Rain must be kept out of the flue of a kerosene lantern while the hot gas leaves sideways through four windows under this roof. Taking the windows' sills as datum, the flue has a radius of 25 mm and four legs that end 12.7 mm up, each going on as a tab 8 mm wide and 0.4 mm thick that can be bent over; the lantern's fixed head, 35 mm in radius, lies 7 mm below the datum and comes 2.3 mm nearer when the globe is out. A clip with a 12 by 17 mm footprint is welded on the middle and pulls up with 15 N when the flue is raised by hand, and 100,000 roofs are made a year.

A shallow dome sheds water and is stiff enough in 0.4 mm DC01 steel, drawn in one piece. It slopes at 21° and is 77 mm across.

The edge turns down to 5.5 mm above the sills and stands 13.5 mm outside the flue. Only rain driven within about 23° of the level can reach a sill, yet 12.5 mm stay open above the head for the gas. The edge is rolled in, so it does not cut fingers.

Four slots, 8.4 by 1.2 mm, take the tabs with 0.2 mm to spare at each end. Bent over, they share the 15 N pull, less than 4 N each, and need no weld in this hot place. Left open, the slots would let rain in: up to 0.5 mm is free on the uphill side of each tab, right over the flue, and would take water that runs down the dome. So once the tabs are bent over, each slot is closed with a bead of silicone sealant rated for 250 °C, about 3 mm wide, along its uphill side and round both ends. The sealant is a neutral-curing one, as the acid from the common kind attacks zinc, and it goes on after painting, as paint does not hold on silicone.

The dome flattens toward the middle. Under the corners of the clip it falls by only 0.2 mm, so the feet lie close enough for spot welding. Zinc under paint protects it from weather.

CAD program (CadQuery, mm):

```python
"""Crown. The windows' sills lie at z = 276."""

from itertools import pairwise
from math import copysign, radians, tan
import cadquery as cq

sheet = 0.4
chimney_r = 25
crown_r, crown_top, crown_knee, crown_slope = 38.8, 293, 15, 21
crown_z = lambda r: crown_top - (r - crown_knee) * tan(radians(crown_slope))
crown_dome = [(0, crown_top), (crown_knee, crown_top, 50), (crown_r, crown_z(crown_r), 1.2)]
crown = [*crown_dome, (crown_r - 0.8, 281.3, 0.8), (crown_r - 2.5, 281.8)]
tabs = 4
tab_w = 8
crown_slot_at, crown_slot = chimney_r - 0.3, (1.2, tab_w + 0.4)


def corners(profile, depth):
    """The profile that runs at a depth to the right of this one."""
    ways = [(cq.Vector(*b[:2]) - cq.Vector(*a[:2])).normalized() for a, b in pairwise(profile)]
    moved = []
    for corner, (a, b) in zip(profile, pairwise([ways[0], *ways, ways[-1]])):
        point = cq.Vector(*corner[:2]) + (a + b).cross(cq.Vector(0, 0, 1)) * (depth / (1 + a.dot(b)))
        moved.append((point.x, point.y, 0 if a is b else corner[2] + depth * copysign(1, a.cross(b).z)))
    return moved


def wall(profile, t):
    """The section of a wall along a profile."""
    outline = corners(profile, 0) + corners(profile, t)[::-1]
    section = cq.Workplane("XZ").moveTo(*outline[0][:2])
    for before, corner, after in zip(outline, outline[1:], outline[2:]):
        point, radius = cq.Vector(*corner[:2]), corner[2]
        if radius == 0:
            section = section.lineTo(point.x, point.y)
            continue
        a = (point - cq.Vector(*before[:2])).normalized()
        b = (cq.Vector(*after[:2]) - point).normalized()
        reach = radius * tan(a.getAngle(b) / 2)
        start, end = point - a * reach, point + b * reach
        section = section.lineTo(start.x, start.y).tangentArcPoint((end.x, end.y), relative=False)
    return section.lineTo(*outline[-1][:2]).close()


def shell(profile, t=sheet):
    """A round pressing."""
    return wall(profile, t).revolve(360, (0, 0, 0), (0, 1, 0))


def crown_slots():
    """They take the flue's tabs; sealant then closes each slot along its uphill side and round both ends."""
    return (
        cq.Workplane("XY", origin=(0, 0, crown_top))
        .polarArray(crown_slot_at, 45, 360, tabs)
        .rect(*crown_slot)
        .extrude(-10)
        .edges("|Z")
        .fillet(0.2)
    )


result = shell(crown).cut(crown_slots())
```
